- Covers the cable channel on the side of a robot's arm and keeps straps and hands out of it.
- The channel is 69 mm wide at its mouth and 775 mm of it needs covering. The faced land round it is flat and about 115 mm wide, channel included.
- Screws: eight M5 in two rows 84 mm apart, at ±122.5 and ±367.5 mm from the channel's middle.
- It comes off whenever cables are changed.
- The arm swings fast, so it mustn't rattle. A kilogram here costs the shoulder about 6 N·m of 6,700.
- Packing hall, dusty; 400 a year.

A flat lid is all this needs. Weight hardly matters: in 2 mm steel it is 775 × 98 × 2 mm, or 1.2 kg, about 7.5 N·m at the shoulder. Aluminium would save two thirds of that and dent sooner, so I take DC01, laser-cut and powder coated.

At 98 mm wide it laps the land by 14 mm on each side, which is room for the screws. Their 5.5 mm holes leave 4 mm of metal to the edge. The screws are 245 mm apart along the strip, and 2 mm sheet held at that pitch on a faced land lies flat without a stiffening fold. With no folds, the strip lifts straight off.

The corners are rounded to 6 mm, because people reach past them.

The part in CadQuery (millimetres):

```python
"""Channel strip."""

import math
import cadquery as cq

CLEAR = {3: 3.4, 4: 4.5, 5: 5.5, 6: 6.6, 8: 9, 10: 11, 12: 13.5, 16: 17.5, 20: 22, 24: 26}
SHEET = 2
CHANNEL_FROM = (255, -124)
CHANNEL_TO = (1025, -33)
STRIP_W = 98

CHANNEL_L = round(math.dist(CHANNEL_FROM, CHANNEL_TO))

result = (
    cq.Workplane("XY")
    .box(CHANNEL_L, STRIP_W, SHEET, centered=(True, True, False))
    .edges("|Z")
    .fillet(6)
    .faces(">Z")
    .workplane(origin=(0, 0, SHEET))
    .rarray((CHANNEL_L - 40) / 3, STRIP_W - 14, 4, 2)
    .hole(CLEAR[5])
)
```
